This is the barrel of a 1 kW servo motor. It joins the two end pieces, holds the stator and sheds about 150 W.

Datum: front end face and axis; −X is the connector side, +Z the rear.
- Length 87.5 mm, within a 130 mm square.
- Stator: 120 mm across, 45 long, from 15.5 behind the datum. It must stay central and hold 12 N m at 120 °C. It has a notch 4.1 wide and 3.3 deep facing −X.
- End spigots, 5.5 long: 118.96 mm front, 120.16 mm rear.
- M5 screws at each end at (35.3, 58.5) and its three quarter turns.
- M8 bolts at (±51.3, ±51.3) must be reachable from behind.
- On −X: a nameplate 30 wide and a 41 mm square connector pedestal, centred 67.5 behind the datum, with M3 screws at ±6 along and ±11.3 across, 3 mm pegs at ±12 across, an M4 earth screw at 59.5 and leads at 73.5.
- 20,000 a year.

The section is the same from end to end, so I extrude it in 6063-T6, saw it and bore it. It conducts heat well and needs no draft. The outline is a cross 130 mm over its arms and 84 mm wide, which leaves the corners open for the M8 bolts. Grooves 3 mm wide add surface; their depths follow the round bore and spare the M5 threads, so over 3.5 mm of wall stays between them and the bore. On the connector side a 41 mm land is left plain for pedestal and nameplate.

A shrink fit of 0.1 mm lets go near 96 °C, so it can't hold the stator alone. The bore is 119.9 mm for the front 22 mm of the stack, to centre it, and 120.2 mm behind, for epoxy. The front bore of 119 mm leaves a step that stops the stack. A 4 mm pin hole lies just behind the tight seat, so the notch is found before the seat grips.

The model, in FreeCAD:

```python
"""Housing. Z = 0 is its front end face, and +Z is the rear.

Names that end in _AT are distances behind the motor's mounting face, which lies 14.5 mm in front of Z = 0.
The flange is the front end piece, the shield the rear one.
"""

import math
import FreeCAD as App
import Part
from FreeCAD import Vector

FRAME = 130
HALF = FRAME / 2
FLANGE_T = 14.5
HOUSING_L = 87.5
SIDES = (0, 90, 180, 270)
PLUG_SIDE = 180
LEAD_IN = 0.5
PITCH = {3: 0.5, 4: 0.7, 5: 0.8, 6: 1}
DRILL_POINT = 140
TIE_XY = (58.5, 35.3)  # the M5 screws that hold flange and shield to the housing
TIE_M = 5
TIE_TAP, TIE_DRILL = 12.5, 15.5
FACE_W, CHANNEL_R, CORNER_R, FIN_R = 84, 64.5, 1, 0.5
GROOVE_W, GROOVE_FIRST, GROOVE_PITCH = 3, 7, 5
GROOVE_DEPTHS = (1.5, 2, 3, 4.5, 6, 2.5, 2.5)  # from the middle of a face outward
LAND_W = 41  # free of grooves, for the nameplate and the pedestal
FLUTE_W, FLUTE_DEPTH, FLUTES = 2, 1.5, (53, 57, 61)  # in the walls of the corner channels
FRONT_BORE, STATOR_BORE, REAR_BORE, TIGHT_L = 119, 119.9, 120.2, 22
LEAD_HOLE_D, LEAD_HOLE_AT = 15, 88
PIN_D = 4
PIN_AT = 56
PIN_GRIP = 0.02
PIN_MOUTH_D = 4.6
STACK_AT = 30
PEDESTAL_AT = 82
FOOT_SCREW_XY = (6, 11.3)
PEG_Y = 12
PEG_HOLE_D = 3.2
PEG_HOLE = 3.5
EARTH_X = -8
EARTH_M = 4
SEMS_M = 3
TIES = [(b, a) for a, b in (TIE_XY, (TIE_XY[1], -TIE_XY[0]), (-TIE_XY[0], -TIE_XY[1]), (-TIE_XY[1], TIE_XY[0]))]


def tan(degrees):
    return math.tan(math.radians(degrees))


def turned(x, y, degrees):
    c, s = math.cos(math.radians(degrees)), math.sin(math.radians(degrees))
    return x * c - y * s, x * s + y * c


def corners(x, y):
    return [(x, y), (-x, y), (-x, -y), (x, -y)]


def rounded_line(points):
    """The edges from the first point to the last, through right-angled corners (x, y, radius)."""
    spots = [Vector(x, y, 0) for x, y, radius in points]
    edges = []
    start = spots[0]
    for k in range(1, len(points) - 1):
        corner, radius = spots[k], points[k][2]
        back = (spots[k - 1] - corner).normalize()
        ahead = (spots[k + 1] - corner).normalize()
        a, b = corner + back * radius, corner + ahead * radius
        middle = corner + (back + ahead) * (radius * (1 - math.sqrt(0.5)))
        edges += [Part.LineSegment(start, a).toShape(), Part.Arc(a, middle, b).toShape()]
        start = b
    edges.append(Part.LineSegment(start, spots[-1]).toShape())
    return edges


def revolved(points):
    """The section through (radius, z), revolved about Z."""
    spots = [Vector(r, 0, z) for r, z in points]
    section = Part.Face(Part.makePolygon(spots + spots[:1]))
    return section.revolve(Vector(0, 0, 0), Vector(0, 0, 1), 360)


def tapped(size, thread, drill):
    """A blind tapped hole from z = 0 down: the thread at its major diameter, then the tap drill and its point."""
    core = (size - PITCH[size]) / 2
    return revolved([(0, 0), (size / 2, 0), (size / 2, -thread), (core, -thread), (core, -drill), (0, -drill - core / tan(DRILL_POINT / 2))])


def grooves(side):
    """(across, depth) of the grooves in one face of the housing."""
    spots = [(GROOVE_FIRST + k * GROOVE_PITCH, depth) for k, depth in enumerate(GROOVE_DEPTHS)]
    return [(way * y, depth) for y, depth in spots for way in (1, -1) if side != PLUG_SIDE or y > LAND_W / 2]


def frame_outline():
    """The cross of the housing, with a channel in each corner for the mounting bolts."""
    wall = FACE_W / 2
    flutes = []
    for x in FLUTES:
        x0, x1, bottom = x - FLUTE_W / 2, x + FLUTE_W / 2, FLUTE_DEPTH - wall
        flutes += [(x0, -wall, FIN_R), (x0, bottom, FIN_R), (x1, bottom, FIN_R), (x1, -wall, FIN_R)]

    # the channel's arc and the fillets between it and the walls
    reach = CHANNEL_R + CORNER_R
    center = Vector(math.sqrt(reach**2 - (wall + CORNER_R)**2), wall + CORNER_R, 0)
    foot = center * (CHANNEL_R / reach)
    middle = center + (Vector(0, -1, 0) - center * (1 / reach)).normalize() * CORNER_R
    channel = [(center.x, wall), (middle.x, middle.y), (foot.x, foot.y), turned(CHANNEL_R, 0, 45),
               (foot.y, foot.x), (middle.y, middle.x), (wall, center.x)]

    edges = []
    for side in SIDES:
        points = [(center.x, -wall, 0), *flutes, (HALF, -wall, CORNER_R)]
        for y, depth in sorted(grooves(side)):
            y0, y1 = y - GROOVE_W / 2, y + GROOVE_W / 2
            points += [(HALF, y0, FIN_R), (HALF - depth, y0, FIN_R), (HALF - depth, y1, FIN_R), (HALF, y1, FIN_R)]
        points += [(HALF, wall, CORNER_R), *[(x, -y, radius) for x, y, radius in reversed(flutes)], (center.x, wall, 0)]
        edges += rounded_line([(*turned(x, y, side), radius) for x, y, radius in points])
        spots = [Vector(*turned(x, y, side), 0) for x, y in channel]
        edges += [Part.Arc(*spots[k:k + 3]).toShape() for k in (0, 2, 4)]
    return Part.Face(Part.Wire(edges))


def housing_bore():
    """(radius, z) through the housing from its front end: the stator's step, its tight seat, and the bonded seat that also takes the shield."""
    front, tight, rear, step = FRONT_BORE / 2, STATOR_BORE / 2, REAR_BORE / 2, STACK_AT - FLANGE_T
    return [(front + LEAD_IN, 0), (front, 1.2), (front, step), (tight, step), (tight, step + TIGHT_L), (rear, step + TIGHT_L + LEAD_IN), (rear, HOUSING_L - 1.2), (rear + LEAD_IN, HOUSING_L)]


def land_holes():
    """(distance behind the mounting face, across) of the holes under the pedestal: its screws, its pegs, the earth screw."""
    return [(PEDESTAL_AT + x, y) for x, y in corners(*FOOT_SCREW_XY)], [(PEDESTAL_AT, PEG_Y), (PEDESTAL_AT, -PEG_Y)], [(PEDESTAL_AT + EARTH_X, 0)]


def land(at, across):
    """A point on the land."""
    return Vector(-HALF, across, at - FLANGE_T)


screws, pegs, earth = land_holes()
housing = frame_outline().extrude(Vector(0, 0, HOUSING_L))
housing = housing.cut(revolved([(0, 0), *housing_bore(), (0, HOUSING_L)]))

rear_hole = tapped(TIE_M, TIE_TAP, TIE_DRILL)
front_hole = rear_hole.rotated(Vector(0, 0, 0), Vector(1, 0, 0), 180)
holes = [rear_hole.translated(Vector(x, y, HOUSING_L)) for x, y in TIES]
holes += [front_hole.translated(Vector(x, y, 0)) for x, y in TIES]
# holes in the land
inward = Vector(1, 0, 0)
for spots, d, depth in [([(LEAD_HOLE_AT, 0)], LEAD_HOLE_D, 10), ([(PIN_AT, 0)], PIN_D - PIN_GRIP, 10), (screws, SEMS_M, 10), (earth, EARTH_M, 10), (pegs, PEG_HOLE_D, PEG_HOLE)]:
    holes += [Part.makeCylinder(d / 2, depth, land(*spot), inward) for spot in spots]
holes.append(Part.makeCone(PIN_MOUTH_D / 2, 0, PIN_MOUTH_D / 2, land(PIN_AT, 0), inward))
for hole in holes:
    housing = housing.cut(hole)

result = housing.removeSplitter()
Part.show(result)
```
